- Needed: 3,000 a year, for the base of a mains-powered ball launcher.
- Two jobs: tie the deck that steadies the mast to the chassis, and wall off the mains bay from the ball feeder.
- Datum: floor under the mast; x to the right, y rearward, z up.
- Chassis: two M5 threads at (±22, 46), seats at z = 86. Deck: two posts for 4.8 mm screws at (±22, 46), ends at z = 322.4.
- The feeder reaches back to y = 24.4. The power supply starts at y = 34.5 and fills z = 105 to 299.
- Clear width inside the base is x ±35; on the right, a cover leaves room to x = 42 between z = 92 and 316.
- The bay's side cover hooks in with two tongues, 20 high and 1.5 thick, at x = 35 to 36.5, z = 130 and 278.
- A cable harness is tied at x = 22, z = 240.
- Load: 12.5 N m sideways at the chassis, shared with the plastic base.

A flat wall fits the 10 mm between feeder and supply, and both pairs of screws lie behind it. So the piece is a channel: one upright sheet at y = 27 with a flange bent back at each end. Laser-cut 1.5 mm galvanised steel needs no tool and no paint, and gives bare contact with the chassis.

In its own plane the sheet is stiff. Taking all 12.5 N m, its 66 mm width sees 12,500 ÷ 1,089 = 11 MPa. The flanges are the weak spot. All the load would put 283 N on each screw, whose head ends 11 mm from the bend. That is about 250 MPa, near this steel's yield. It relies on the base carrying its share, which a push test must show.

An ear reaches to x = 41 on the right. Its two slots, 2 × 21 mm, take the cover's tongues. Two 4 mm holes, 12 mm apart, hold the harness tie.

The model, in build123d:

```python
"""Bulkhead."""

from functools import cache
from math import acos, copysign, cos, radians, tan
from build123d import *

CUT = Mode.SUBTRACT
DRAFT = 1
CLEAR = {2.2: 2.6, 2.9: 3.4, 3: 3.4, 3.5: 4, 4: 4.5, 4.2: 4.7, 4.8: 5.5, 5: 5.5}
BULKHEAD_SCREWS = [(-22, 46), (22, 46)]
PAD_TOP = 86
BASE_HALF = 35
BULKHEAD_Y, BULKHEAD_T, BULKHEAD_HALF, BULKHEAD_FLANGE, BULKHEAD_TOP, BULKHEAD_EAR = 27, 1.5, 33, 56, 322.4, 41
HARNESS_TIE = (22, 240)  # (x, z) on the bulkhead
MAINS_COVER_T = 1.5
MAINS_TONGUES = (130, 278)
MAINS_TONGUE_W = 20


def rect(x0, x1, y0, y1, r=0):
    return [(x0, y0, r), (x1, y0, r), (x1, y1, r), (x0, y1, r)]


def centred(x, y, w, h, r=0):
    return rect(x - w / 2, x + w / 2, y - h / 2, y + h / 2, r)


def turns(corners):
    """Each corner with its radius and the directions of the sides that reach and leave it."""
    points = [Vector(x, y) for x, y, _ in corners]
    for k, point in enumerate(points):
        yield point, corners[k][2], (point - points[k - 1]).normalized(), (points[(k + 1) % len(points)] - point).normalized()


def outline(corners):
    """A sketch of straight sides and tangent arcs, from corners (x, y, radius) counter-clockwise."""
    bends = []
    for point, r, come, go in turns(corners):
        half = acos(come.dot(go)) / 2
        reach = r * tan(half)
        bends.append((point - come * reach, point + (go - come).normalized() * (r / cos(half) - r), point + go * reach, r))
    edges = []
    for k, (start, middle, end, r) in enumerate(bends):
        edges.append(Edge.make_line(bends[k - 1][2], start))
        if r:
            edges.append(Edge.make_three_point_arc(start, middle, end))
    return Face(Wire(edges))


def inset(corners, by):
    moved = []
    for point, r, come, go in turns(corners):
        spot = point + Vector(-come.Y - go.Y, come.X + go.X) * (by / (1 + come.dot(go)))
        moved.append((spot.X, spot.Y, r and max(r - copysign(1, come.cross(go).Z) * by, 0.5)))
    return moved


def drafted(corners, z0, z1, draft=DRAFT, edge=0, plane=Plane.XY):
    """A solid that narrows from z0 to z1 by its draft, with its far edge rounded."""
    near = plane.offset(z0) * outline(corners)
    if draft:
        far = plane.offset(z1) * outline(inset(corners, abs(z1 - z0) * tan(radians(draft))))
        solid = Solid.make_loft([near.outer_wire(), far.outer_wire()], ruled=True)
    else:
        solid = Solid.extrude(near, plane.z_dir * (z1 - z0))
    return solid.fillet(edge, edges_at(solid, z1, plane)) if edge else solid


def edges_at(shape, z, plane=Plane.XY):
    return [e for e in shape.edges() if all(abs(plane.to_local_coords(e @ t).Z - z) < 1e-3 for t in (0, 0.5, 1))]


def tapered(at, d, z0, z1, draft=DRAFT, plane=Plane.XY, edge=0):
    """A round post that narrows from z0 to z1, with its far edge rounded."""
    foot = Plane(plane.from_local_coords((*at, z0)), x_dir=plane.x_dir, z_dir=plane.z_dir * copysign(1, z1 - z0))
    high = abs(z1 - z0)
    post = Solid.make_cone(d / 2, d / 2 - high * tan(radians(draft)), high, foot) if draft else Solid.make_cylinder(d / 2, high, foot)
    return post.fillet(edge, edges_at(post, z1, plane)) if edge else post


def pad(corners, z0, z1, draft=DRAFT, edge=0, plane=Plane.XY):
    add(drafted(corners, z0, z1, draft, edge, plane))


def pocket(corners, z0, z1, draft=DRAFT, edge=0, plane=Plane.XY):
    add(drafted(corners, z0, z1, draft, edge, plane), mode=CUT)


def holes(points, d, z0, z1, draft=0, plane=Plane.XY, edge=0):
    add([tapered(at, d, z0, z1, draft, plane, edge) for at in points], mode=CUT)


BULKHEAD_BACK = BULKHEAD_Y + BULKHEAD_T
BULKHEAD_SIDE = rect(0, BULKHEAD_EAR, PAD_TOP + 8, BULKHEAD_TOP - 8, 3)  # (x, z): it reaches into the right cover
TONGUE_SLOTS = [centred(BASE_HALF + MAINS_COVER_T / 2, z, MAINS_COVER_T + 0.5, MAINS_TONGUE_W + 1) for z in MAINS_TONGUES]
TIE_HOLES = [(HARNESS_TIE[0] + side * 6, HARNESS_TIE[1]) for side in (-1, 1)]


@cache
def make_bulkhead():
    """Ties the deck to the chassis, so that the mast can't rock, and walls off the mains bay."""
    t, low, high = BULKHEAD_T, PAD_TOP, BULKHEAD_TOP
    with BuildPart() as bulkhead:
        pad([(BULKHEAD_Y, low, 2 * t), (BULKHEAD_FLANGE, low, 0), (BULKHEAD_FLANGE, low + t, 0), (BULKHEAD_BACK, low + t, t), (BULKHEAD_BACK, high - t, t),
             (BULKHEAD_FLANGE, high - t, 0), (BULKHEAD_FLANGE, high, 0), (BULKHEAD_Y, high, 2 * t)], -BULKHEAD_HALF, BULKHEAD_HALF, 0, plane=Plane.YZ)
        pad(BULKHEAD_SIDE, -BULKHEAD_BACK, -BULKHEAD_Y, 0, plane=Plane.XZ)
        for slot in TONGUE_SLOTS:
            pocket(slot, -BULKHEAD_BACK, -BULKHEAD_Y, 0, plane=Plane.XZ)
        holes(TIE_HOLES, 4, -BULKHEAD_BACK, -BULKHEAD_Y, plane=Plane.XZ)
        holes(BULKHEAD_SCREWS, CLEAR[5], low, high)
    return bulkhead.part


result = make_bulkhead()
```
